Track wheels on our mower run on fixed axles between the two walls of a beam. A distance piece is needed on each side of the wheel.

Take the bearing's outer face as datum. The two bearings' outer faces are 84 mm apart, and the beam's inner walls are 122 mm apart. The wheel with both distance pieces must slide in between the coated walls with 0.8 mm to spare in all; an M12 bolt at each end then draws the wall up and clamps the stack with about 40 kN.

The axle is 19.98 mm in diameter. The piece may press only on the bearing's inner ring, which is 28.6 mm across, and must not touch the seal or the turning hub. Mud and water reach it. Sixteen a machine, 4,800 a year.

The walls and the bearings set the length: (122 - 0.8 - 84) / 2 = 18.6 mm. The rest is a plain sleeve turned from S235 tube and zinc-plated against mud.

An outside diameter of 28 mm keeps it within the inner ring's 28.6 mm face, so it clears seal and hub. The bore of 20.2 mm slips over the axle.

The outer edge at the wall end has a 1 mm chamfer, which leads the stack in between the coated walls. It also makes that end face the most heavily loaded place: 26 mm outside and 20.2 mm inside leave 210 mm², and 40 kN on it is 190 MPa. That stays below the steel's 235 MPa, so a larger chamfer is not wanted.

The model, in FreeCAD:

```python
"""Wheel spacer."""

import FreeCAD as App
import Part
from FreeCAD import Vector

HUB_L = 84
SPACER_D, SPACER_BORE, SPACER_LEAD = 28, 20.2, 1
BEAM_W = 130
BEAM_T = 4
BEAM_INSIDE = BEAM_W - 2 * BEAM_T
STACK_L = BEAM_INSIDE - 0.8  # a wheel with its spacers slides into the coated beam, whose walls the bolts then draw in

SPACER_L = (STACK_L - HUB_L) / 2


def sleeve(d, bore, length, lead):
    body = Part.makeCylinder(d / 2, length)
    top = [e for e in body.Edges if e.CenterOfMass.z > length - 0.01]
    body = body.makeChamfer(lead, top)
    return body.cut(Part.makeCylinder(bore / 2, length + 2, Vector(0, 0, -1)))


result = sleeve(SPACER_D, SPACER_BORE, SPACER_L, SPACER_LEAD)
Part.show(result)
```
